Each front wheel of a pool robot turns freely on its own short axle, fixed in the plastic tray. Measured outward from the face of the tray's boss, in mm:

- the boss has a blind bore 9.8 across, which gives 18 of grip;
- a loose washer 2 thick lies against the boss;
- the wheel's hub, bore 10.15, runs from 2.3 to 25.3 and needs about 0.3 of play at each end, 0.6 in all;
- the wheel's cap leaves a space 24 across and 8 deep beyond the hub;
- the tyre's middle is at 20.8.

The axle keeps the wheel on for the robot's life. Worst load: the robot, full of water, is set down on one wheel with 150 N. The hub runs wet, in chlorinated water, without grease. 60,000 a year.

At 60,000 a year a plain headed pin is cheapest upset from wire, with no turning. Chlorinated water asks for 316 stainless.

The shank is 9.9 mm thick throughout. That presses it into the 9.8 mm bore by 0.1 mm and leaves 0.25 mm of running clearance in the hub, so one diameter serves both ends. Its length is 18 mm of grip plus 25.6 mm, which puts the head 0.3 mm off the hub. The head, 16 x 2.5 mm, covers the hub's bore and fits under the cap.

Set down on one wheel, the pin bends at the boss face: 150 N x 20.8 mm on a 9.9 mm section is 33 MPa, little for steel. The plastic is what needs the thickness and the grip: its bore sees about 9 MPa at the edge. A 0.6 mm chamfer leads the pin in.

CAD program (CadQuery, mm):

```python
"""Stub axle."""

import cadquery as cq

WHEEL_Y = 121.5
JOURNAL_D = 9.9
HUB_Z = (0, 23)
WASHER_T = 2
BOSS_Y = WHEEL_Y - WASHER_T - 0.3
STUB_GRIP = 18
AXLE_END = WHEEL_Y + HUB_Z[1] + 0.3
STUB = (JOURNAL_D, STUB_GRIP + AXLE_END - BOSS_Y, 16, 2.5)  # shank, its length, head, its height


def headed_pin(d, length, head_d, head_t):
    """The head's bearing face lies at z = 0, the shank below it."""
    lead = min(0.12 * d, 0.6)
    shank = cq.Workplane("XY").circle(d / 2).extrude(-length).faces("<Z").edges().chamfer(lead)
    head = cq.Workplane("XY").circle(head_d / 2).extrude(head_t).faces(">Z").edges().fillet(head_t / 2.5)
    return head.union(shank)


result = headed_pin(*STUB)
```
